The base of a suction-held window robot carries every unit and closes the suction chamber: 7 kPa inside a waisted loop 156 × 208 mm, 205 N. In mm from the robot's middle, with depths from the floor's glass side, 16 mm under the pane: track modules pass through at x ±91 to ±115, y ±54, their gearboxes reach in to x ±69 at y 18 to 42, lugs at (±103, ±59), 8 deep; the fan draws at the centre, its ears on radius 52 at 45°, 16 deep; a sealing plate slides 3 mm at (±91, ±75); bumper arms with 6.6 mm bores pivot at (±69.6, ±102.8); tanks sit at (±47, ±91) and the board at (±81, −51) and (±44, −77), all 8 deep; the cover meets it at (±108, ±74) and (±62, ±88), 22 deep; side bars at (±66, ±115). The battery, 80 × 31 mm, lies at (0, 66.5). The floor also opens for a service plug at (−17, −66.5), the battery switch at (0, −66.5) and the pressure sensor at (17, −66.5), and a light fork on each arm, 28 mm out from the pivot, needs a vane. A 10 mm rope spacer on an M5 bolt at (93, 88) pushes diagonally outward with 550 N; fingers must not reach the fan; 30,000 a year, in spray.

So many seats at fixed places, 30,000 times a year, call for one moulding. ABS is tough enough for a dropped appliance and stands water.

- **Floor:** 2 mm thick, too soft alone for 205 N over openings this large. Ribs 1.5 mm thick and 13.5 mm deep form an octagon round the fan and run on past the track openings; from there, ribs 10.2 and then 5.7 mm deep lead to the track lugs. Two cross beams at y ±84 go 20 mm deep and also wall off the tanks.
- **Inlet:** a raised grille with 3 mm holes keeps fingers out. Its middle stays blank, so the sprue can feed there.
- **Plate guides:** 6.4 mm posts with collars that stop the plate after 3 mm. A low rib backs the seal against the suction.
- **Corners:** doors in the side wall let the arms swing; their outer jambs are the rest stops. Open troughs with a ramp squeeze the bumper springs as they are pushed in.
- **Rope:** a 15 mm tower with two webs holds the spacer, and a hexagonal pocket holds its nut.

Walls and ribs have 0.6° draft.

CAD program (CadQuery, mm):

```python
"""Chassis, glass side up. X and Y start at the robot's middle; the floor's glass side is at z = 70, and depths count down from there."""

import math
import cadquery as cq

RIM = 75.5  # edge of chassis and side bars
FLOOR = 70  # floor of the suction recess
WALL = 2
INSIDE = FLOOR - WALL
SEAT = 62  # tips of the chassis's screw bosses
SEAM = 57  # chassis meets cover
DRAFT = 0.6
RIB = 1.2
LARGE = (2.9, 2.3, 3.3, 6.4)
SMALL = (2.2, 1.75, 2.5, 5)
BOSS_DEPTH = 6.9
HALF = 123
BAR_Y = 124
BAR_LUG = (66, 115)
CORNER = 115  # the bumper arms end in rollers, which stand on a square of 230
CORNER_ROOM, CORNER_RIBS_X, CORNER_RIB_H = 16.5, (112, 119), 1.4
INLET_D, INLET_TOP = 95, 73
GRILLE_W, GRILLE_D, GRILLE_TOP = 52, 78, 76.6
GRILLE_HOLE, GRILLE_CHAMFER, GRILLE_PITCH, GRILLE_ROWS, GRILLE_BLANK = 3, 0.4, (3.5, 3.6), 9, 10
LABEL, LABEL_Y = (64, 26), 63
SERVICE_Y, SERVICE_X = -66.5, 17
PLUG, PLUG_HOLE = (11, 13.6), (8, 10.6)
SWITCH_SLOT = (6, 9.6)
PORT_HOLES = [(2.6, 0), (-2.6, 0), (0, 3.1), (0, -3.1)]
BOOT_D = 12
SIDE_WELL, END_WELL, WELL_END = (108, 74), (62, 88), 48  # cover screws
FRAME_R, FRAME_X, FRAME_Y, FRAME_FRONT, FRAME_T, FRAME_END = 50.6, 90, 66.9, -32.5, 1.5, 54.5  # ribs under the floor
BEAM_Y, BEAM_END = 84, 48  # cross beams, which also wall the tanks off from board and battery
SEAL_PATH, SEAL_BEND, SEAL_R = [(64, 46), (78, 59), (78, 104)], 8, 14  # a quarter of its centre line
SEAL_W = 6
ANCHOR = (93, 88)
ANCHOR_BOLT = 5
ANCHOR_NUT = 8
BOLLARD_D, BOLLARD_L, BOLLARD_Z, TOWER_D, TOWER_END, TOWER_WEB = 10, 20, 40, 15, 53.5, 2.5
BOLLARD_TOP = BOLLARD_Z + BOLLARD_L
GUIDE, GUIDE_D, FLOAT, CUP_T = (91, 75), 6.4, 3, 1.6
TRACK_X = 91
AXLE = 30
CASE_T, CASE_SPLIT, CASE_W, HOOD_R = 1.8, 12, 22, 24.3
LUG_Y = 59
WELL_SCREW_X = 117.4
MOTOR_X = 15.5
MOTOR_FLANGE_T = 2.5
BOX_R = 11.7
BOX_END = -20.8
FAN_SPLIT = 52
FAN_EAR_R = 52
ARM_ANGLE = 15
ARM_W = 16
ARM_L = 47
ARM_TOP = 67.7
PIVOT_D = 6.4
HUB_D = 10.2
HUB_END = 50
TAIL_T = 3
BUMP = 2.5
BUMP_SPRING_X, BUMP_SPRING_L, BUMP_SPRING_D, BUMP_PRELOAD = -58.5, 11, 5, 2
BUMP_SPRING_Z = INSIDE - BUMP_SPRING_D / 2 - 0.1
CORNER_BOARD_Z = 60.9
CORNER_BOARD_T = 1
BUMP_FORK_X = -19
FORK_H = 4
TANK_LUG = (47, 91)
BOARD_SCREWS = [(s * x, y) for s in (1, -1) for x, y in ((81, -51), (44, -77))]
BOARD_PROPS = [(50, -49), (-50, -49), (17, -55.5)]
BATTERY = (80, 31, 25.5)
CENTRE = [(0, 0)]
CORNERS = [cq.Location((sx * CORNER, sy * CORNER, 0), (0, 0, 1), a)
           for sx, sy, a in ((1, 1, ARM_ANGLE), (-1, 1, 180 - ARM_ANGLE), (-1, -1, 180 + ARM_ANGLE), (1, -1, -ARM_ANGLE))]
OUTSIDES = (1, -1, 1, -1)  # the side of each arm, along its own Y, that a window frame comes from


def four(x, y):
    return [(x, y), (-x, y), (-x, -y), (x, -y)]


def polar(r, degrees):
    return r * math.cos(math.radians(degrees)), r * math.sin(math.radians(degrees))


def in_corners(x):
    return [(corner * cq.Location((x, 0, 0))).toTuple()[0][:2] for corner in CORNERS]


def lean(height, draft=DRAFT):
    return abs(height) * math.tan(math.radians(draft))


def copies(solid, places):
    return cq.Workplane().newObject([solid.moved(cq.Location((x, y, 0))) for x, y in places])


def turned(*points):
    """A half section (radius, z), revolved about Z."""
    return cq.Workplane("XZ").polyline(points).close().revolve(360, (0, 0, 0), (0, 1, 0)).val()


def closed_line(corners):
    """A closed line through corners (x, y, radius)."""
    points = [cq.Vector(x, y, 0) for x, y, _ in corners]
    bends = []
    for i, p in enumerate(points):
        r = corners[i][2]
        before = (points[i - 1] - p).normalized()
        after = (points[(i + 1) % len(points)] - p).normalized()
        half = before.getAngle(after) / 2
        reach = r / math.tan(half)
        middle = p + (before + after).normalized() * (r / math.sin(half) - r)
        bends.append((p + before * reach, middle, p + after * reach))
    edges = []
    for i, (start, middle, end) in enumerate(bends):
        if corners[i][2]:
            edges.append(cq.Edge.makeThreePointArc(start, middle, end))
        edges.append(cq.Edge.makeLine(end, bends[(i + 1) % len(bends)][0]))
    return cq.Wire.assembleEdges(edges)


def span(x0, x1, y0, y1, r=0):
    """A rectangle by its edges, as an outline that can be inset."""
    x0, x1 = sorted((x0, x1))
    y0, y1 = sorted((y0, y1))

    def outline(inset):
        bend = r - inset if r else 0
        return closed_line([(x0 + inset, y0 + inset, bend), (x1 - inset, y0 + inset, bend),
                            (x1 - inset, y1 - inset, bend), (x0 + inset, y1 - inset, bend)])
    return outline


def block(x, y, width, height, r=0):
    return span(x - width / 2, x + width / 2, y - height / 2, y + height / 2, r)


def slot(x, y, length, width):
    """A slot along Y."""
    return lambda inset: cq.Workplane(origin=(x, y, 0)).slot2D(length - 2 * inset, width - 2 * inset, 90).val()


def regular(sides, r, turn=0):
    """A regular polygon, r from the middle to its flats."""
    def outline(inset):
        corner_r = (r - inset) / math.cos(math.pi / sides)
        return closed_line([(*polar(corner_r, turn + i * 360 / sides), 0) for i in range(sides)])
    return outline


def drafted(z0, z1, *outlines, draft=DRAFT):
    """Bodies from z0 to z1; their sides lean in by the draft, or out if that is negative."""
    bodies = []
    for outline in outlines:
        root = outline(0).moved(cq.Location((0, 0, z0)))
        tip = outline(lean(z1 - z0, draft)).moved(cq.Location((0, 0, z1)))
        bodies.append(cq.Solid.makeLoft([root, tip], True))
    return cq.Workplane().newObject(bodies)


def studs(places, d, z0, z1, draft=DRAFT):
    """Round posts or cored holes, d across at z0 and narrowing toward z1."""
    radii = (d / 2, d / 2 - lean(z1 - z0, draft))[::1 if z1 > z0 else -1]
    foot = cq.Vector(0, 0, min(z0, z1))
    if draft:
        stud = cq.Solid.makeCone(*radii, abs(z1 - z0), foot)
    else:
        stud = cq.Solid.makeCylinder(d / 2, abs(z1 - z0), foot)
    return copies(stud, places)


def holes(places, d, z0, z1, draft=0):
    return studs(places, d, z0, z1, draft)


def pilots(places, screw, mouth, end):
    """Pilot holes with a lead-in, for thread-forming screws."""
    r, step, slope = screw[1] / 2, math.copysign(0.3, end - mouth), lean(end - mouth, 0.7) / 2
    core = turned((0, end), (r - slope, end), (r + slope, mouth + step), (r + 0.4, mouth - step / 3), (0, mouth - step / 3))
    return copies(core, places)


def bosses(body, places, screw, root, tip, depth=BOSS_DEPTH):
    """Adds screw bosses to the body."""
    return (body.union(studs(places, screw[3] + lean(tip - root), root, tip))
            .cut(pilots(places, screw, tip, tip + math.copysign(depth, root - tip))))


def collars(places, bore, outside, root, tip):
    """Ring-shaped ribs, with draft inside and outside."""
    slope = lean(tip - root)
    ring = turned((bore / 2, root), (outside / 2, root), (outside / 2 - slope, tip), (bore / 2 + slope, tip))
    return copies(ring, places)


def seal_outline(grow):
    """The centre line of the plate's seal, grown by so much."""
    (x0, y0), (x1, y1), (x2, y2) = SEAL_PATH
    shift = grow * math.tan(math.atan2(x1 - x0, y1 - y0) / 2)
    quarter = [(x0 + grow, y0 - shift, SEAL_BEND - grow),
               (x1 + grow, y1 - shift, SEAL_BEND + grow),
               (x2 + grow, y2 + grow, SEAL_R + grow)]
    side = [(x, -y, r) for x, y, r in quarter[::-1]] + quarter
    return closed_line(side + [(-x, -y, r) for x, y, r in side])


WELLS = four(*SIDE_WELL) + four(*END_WELL)
TRACK_LUGS = four(TRACK_X + CASE_SPLIT, LUG_Y)
FAN_EARS = [polar(FAN_EAR_R, a) for a in (45, 135, 225, 315)]
PIVOTS = in_corners(-ARM_L)
GRILLE = [(i * GRILLE_PITCH[0], j * GRILLE_PITCH[1]) for j in range(-GRILLE_ROWS, GRILLE_ROWS + 1) for i in range(-6, 7)
          if (i + j) % 2 and GRILLE_BLANK < math.hypot(i * GRILLE_PITCH[0], j * GRILLE_PITCH[1]) < GRILLE_D / 2 - 3]


def chassis_outline(inset):
    """A rectangle less the room for the four corner units."""
    x, y = HALF - inset, BAR_Y - WALL - 0.2 - inset
    room, r = CORNER - CORNER_ROOM - inset, CORNER_ROOM + inset
    return closed_line([(x, room, 0), (room, room, r), (room, y, 0),
                        (-room, y, 0), (-room, room, r), (-x, room, 0),
                        (-x, -room, 0), (-room, -room, r), (-room, -y, 0),
                        (room, -y, 0), (room, -room, r), (x, -room, 0)])


def grille_outline(inset):
    """A circle with flat sides and rounded corners."""
    x, r, bend = GRILLE_W / 2 - inset, GRILLE_D / 2 - inset, 6 - inset
    cx = x - bend
    cy = math.sqrt((r - bend) ** 2 - cx ** 2)
    angle = math.degrees(math.atan2(cy, cx))
    mx, my = polar(bend, angle / 2)
    mx, my = cx + mx, cy + my
    tx, ty = polar(r, angle)
    return (cq.Workplane().moveTo(x, -cy).lineTo(x, cy)
            .threePointArc((mx, my), (tx, ty))
            .threePointArc((0, r), (-tx, ty))
            .threePointArc((-mx, my), (-x, cy))
            .lineTo(-x, -cy)
            .threePointArc((-mx, -my), (-tx, -ty))
            .threePointArc((0, -r), (tx, -ty))
            .threePointArc((mx, -my), (x, -cy))
            .close().val())


def spring_trough(s):
    """The seat of a bumper spring on that side of the arm's tail. It is open, and a ramp squeezes the spring as it is pushed in."""
    r, seat, mouth = BUMP_SPRING_D / 2 + 0.25, TAIL_T / 2 + BUMP_SPRING_L - 0.03, BUMP_SPRING_Z - BUMP_SPRING_D / 2 - 3
    walls = drafted(INSIDE, mouth, span(BUMP_SPRING_X - r - RIB, BUMP_SPRING_X + r + RIB,
                                        s * (TAIL_T / 2 + 2), s * (seat + BUMP_PRELOAD + 1.4)))
    pocket = drafted(INSIDE, mouth, span(BUMP_SPRING_X - r, BUMP_SPRING_X + r, 0, s * seat), draft=-DRAFT)
    ramp = (cq.Workplane("YZ", origin=(BUMP_SPRING_X, 0, 0))
            .polyline([(s * seat, mouth + 3), (s * (seat + BUMP_PRELOAD + 0.2), mouth), (s * seat, mouth)]).close()
            .extrude(r + 0.1, both=True))
    return walls.cut(pocket).cut(ramp)


CORNER_BOARD_TOP = CORNER_BOARD_Z + CORNER_BOARD_T
BEAM_Z = CORNER_BOARD_TOP + FORK_H / 2

chassis = drafted(FLOOR, SEAM, chassis_outline)
chassis = chassis.cut(drafted(SEAM, INSIDE, lambda inset: chassis_outline(WALL - 0.1 + inset)))

# doors for the corner arms, which rest against their outer jambs
door = drafted(SEAM, INSIDE, span(ARM_L - 25, ARM_L - 8, -ARM_W / 2 - 0.13, ARM_W / 2 + 0.13)).val()
chassis = chassis.cut(cq.Workplane().newObject(
    [door.moved(corner * cq.Location((-ARM_L, 0, 0), (0, 0, 1), -s * swing))
     for corner, s in zip(CORNERS, OUTSIDES) for swing in (0, BUMP + 0.5)]))

# rim along the sides and round the corners
rim_x = CORNER - CORNER_ROOM - WALL
rim = drafted(FLOOR, RIM, chassis_outline).cut(
    drafted(FLOOR, RIM, lambda inset: chassis_outline(WALL + inset), block(0, 0, 2 * rim_x, 3 * HALF), draft=-DRAFT))
chassis = chassis.union(rim)
for end in (RIM - WALL, SEAM):  # two small ribs behind each roller end the bumper's swing
    chassis = chassis.union(drafted(FLOOR, end, *[block(*at, RIB, 2 * CORNER_RIB_H)
                                                  for x in CORNER_RIBS_X for at in four(x, CORNER - CORNER_ROOM)]))

# Inlet boss and grille
chassis = chassis.union(studs(CENTRE, INLET_D, FLOOR, INLET_TOP, 8).faces(">Z").edges().fillet(1.2))
chassis = chassis.union(drafted(INLET_TOP, GRILLE_TOP, grille_outline, draft=8).faces(">Z").edges().fillet(1.2))
chassis = chassis.cut(holes(CENTRE, INLET_D - 2 * WALL + 0.2, INSIDE, INLET_TOP - WALL, 5))
chassis = chassis.cut(drafted(INLET_TOP - WALL, GRILLE_TOP - WALL, lambda inset: grille_outline(WALL + inset), draft=8))

# Label recess, service opening, switch slot and pressure port
chassis = (
    chassis
    .cut(drafted(FLOOR, FLOOR - 0.4, block(0, LABEL_Y, *LABEL, 4), draft=20))
    .cut(drafted(FLOOR, FLOOR - 1, block(-SERVICE_X, SERVICE_Y, PLUG[0] + 0.8, PLUG[1] + 0.8, 3.4), draft=2))
    .cut(drafted(FLOOR, FLOOR - 0.6, slot(0, SERVICE_Y, SWITCH_SLOT[1] + 3.6, SWITCH_SLOT[0] + 3.6), draft=45))
    .cut(drafted(FLOOR, INSIDE, block(-SERVICE_X, SERVICE_Y, *PLUG_HOLE, 2),
                 slot(0, SERVICE_Y, SWITCH_SLOT[1], SWITCH_SLOT[0]), draft=0))
    .cut(holes([(SERVICE_X + x, SERVICE_Y + y) for x, y in PORT_HOLES], 1.8, FLOOR, INSIDE))
    .union(collars([(SERVICE_X, SERVICE_Y)], BOOT_D + 0.1, BOOT_D + 2.5, INSIDE, INSIDE - 2))
)

# Rib that backs the seal against the suction, and plate guides
seal_rib = drafted(FLOOR, FLOOR + 2, lambda inset: seal_outline(-SEAL_W / 2 - 0.2 - inset)).cut(
    drafted(FLOOR, FLOOR + 2, lambda inset: seal_outline(-SEAL_W / 2 - 0.2 - RIB - inset), draft=-DRAFT))
chassis = (
    chassis
    .union(seal_rib)
    .union(studs(four(*GUIDE), GUIDE_D, FLOOR, GRILLE_TOP))
    .union(collars(four(*GUIDE), 9.4, 12, FLOOR, GRILLE_TOP - CUP_T - FLOAT))
    .cut(pilots(four(*GUIDE), LARGE, GRILLE_TOP, GRILLE_TOP - 7.2))
)

# Openings for the track modules and their gearboxes
openings = []
for s in (1, -1):
    openings += [
        span(s * (TRACK_X - 0.3), s * (TRACK_X + CASE_W + CASE_T + 0.3), -AXLE - HOOD_R - 0.4, AXLE + HOOD_R + 0.4, 0.6),
        span(s * (TRACK_X + BOX_END - 1.8), s * TRACK_X, MOTOR_X + MOTOR_FLANGE_T - 0.4, AXLE + BOX_R + 0.5, 0.6),
    ]
chassis = chassis.cut(drafted(FLOOR, INSIDE, *openings, draft=0))
chassis = chassis.cut(holes([(WELL_SCREW_X, 0), (-WELL_SCREW_X, 0)], SMALL[2], FLOOR, INSIDE))

# Deep ribs and beams that lead the suction from the floor round the track openings to the lugs
frame = drafted(INSIDE, FRAME_END, regular(8, FRAME_R, 22.5)).cut(
    drafted(INSIDE, FRAME_END, regular(8, FRAME_R - FRAME_T, 22.5), draft=-DRAFT))
ribs = [span(-FRAME_X, FRAME_X, FRAME_R - FRAME_T, FRAME_R)]
for s in (1, -1):
    ribs += [
        span(s * FAN_EARS[0][0], s * FRAME_X, FRAME_FRONT - FRAME_T, FRAME_FRONT),
        span(s * (FRAME_X - FRAME_T), s * FRAME_X, FRAME_R - FRAME_T, BEAM_Y - 0.5),
        span(s * (FRAME_X - FRAME_T), s * FRAME_X, FRAME_FRONT, 0.5 - BEAM_Y),
        span(s * (BATTERY[0] / 2 + 0.3), s * (BATTERY[0] / 2 + 0.3 + FRAME_T), FRAME_R - 0.5, BEAM_Y - 0.5),  # ends of the battery's pocket
    ]
chassis = chassis.union(frame).union(drafted(INSIDE, FRAME_END, *ribs))
for reach, end in ((ANCHOR[0] - TOWER_D, BEAM_END), (HALF - WALL - 0.3, FRAME_END), (HALF - 1, SEAM + 0.8)):
    chassis = chassis.union(drafted(INSIDE, end, *[span(-reach, reach, s * (BEAM_Y - FRAME_T), s * BEAM_Y) for s in (1, -1)]))
chassis = chassis.union(drafted(INSIDE, SEAM + 0.8, *[
    span(sx * (FRAME_X - 0.5), sx * (HALF - 1), sy * (FRAME_Y - FRAME_T), sy * FRAME_Y) for sx, sy in four(1, 1)]))
lug_ribs = []
for x, y in TRACK_LUGS:
    lug_ribs += [
        span(x - FRAME_T / 2, x + FRAME_T / 2, y, math.copysign(FRAME_Y - 0.5, y)),
        span(math.copysign(FRAME_X - 0.5, x), x, y - FRAME_T / 2, y + FRAME_T / 2),
    ]
chassis = chassis.union(drafted(INSIDE, SEAT + 0.3, *lug_ribs))

# Tower of the rope's bollard, with webs to the side wall and the next well, and a pocket that holds the nut
chassis = chassis.union(studs([ANCHOR], TOWER_D, INSIDE, TOWER_END))
for reach, end in ((END_WELL[0], TOWER_END + 0.5), (HALF - 1, SEAM + 0.8)):
    chassis = chassis.union(drafted(INSIDE, end, span(ANCHOR[0], reach, ANCHOR[1] + 1, ANCHOR[1] + 1 + WALL)))
chassis = (
    chassis
    .cut(holes([ANCHOR], BOLLARD_D + 0.2, TOWER_END, BOLLARD_TOP, DRAFT))
    .cut(holes([ANCHOR], ANCHOR_BOLT + 0.3, BOLLARD_TOP, FLOOR))
    .cut(drafted(FLOOR, BOLLARD_TOP + TOWER_WEB, regular(6, ANCHOR_NUT / 2 + 0.2)).translate((*ANCHOR, 0)))
)

# Screw bosses
chassis = bosses(chassis, TRACK_LUGS + four(*TANK_LUG) + BOARD_SCREWS, LARGE, INSIDE, SEAT)
chassis = chassis.union(collars(BOARD_PROPS, 2.4, 5, INSIDE, SEAT))
chassis = bosses(chassis, FAN_EARS, LARGE, INSIDE, FAN_SPLIT + WALL, INSIDE - FAN_SPLIT - WALL)
chassis = (
    chassis
    .union(studs(four(*BAR_LUG), LARGE[3], INSIDE, SEAT))
    .cut(pilots(four(*BAR_LUG), LARGE, FLOOR, SEAT))
    .union(studs(WELLS, 10.6, INSIDE, WELL_END - 1))
    .cut(holes(WELLS, 7.2, FLOOR, WELL_END + WALL, DRAFT))
    .cut(holes(WELLS, LARGE[3] + 0.5, WELL_END - 1, WELL_END, 8))
    .cut(holes(WELLS, LARGE[2], WELL_END, WELL_END + WALL))
)

# Pivot post, spring trough and light vane of each corner
chassis = (
    chassis
    .union(studs(PIVOTS, HUB_D, INSIDE, ARM_TOP + 0.1, 0))
    .union(studs(PIVOTS, PIVOT_D, INSIDE, HUB_END - 0.1))
    .cut(pilots(PIVOTS, LARGE, HUB_END - 0.1, INSIDE))
)
for corner, s in zip(CORNERS, OUTSIDES):
    vane = drafted(INSIDE, BEAM_Z - 1.3, span(BUMP_FORK_X - 1, BUMP_FORK_X + 1, -s * 0.6, -s * 2.2))
    chassis = chassis.union(cq.Workplane().newObject([spring_trough(s).val().moved(corner), vane.val().moved(corner)]))

r = GRILLE_HOLE / 2
grille_hole = turned((0, GRILLE_TOP - WALL), (r - 0.05, GRILLE_TOP - WALL), (r + 0.05, GRILLE_TOP - GRILLE_CHAMFER),
                     (r + GRILLE_CHAMFER, GRILLE_TOP), (0, GRILLE_TOP))
chassis = chassis.cut(copies(grille_hole, GRILLE))

result = chassis
```
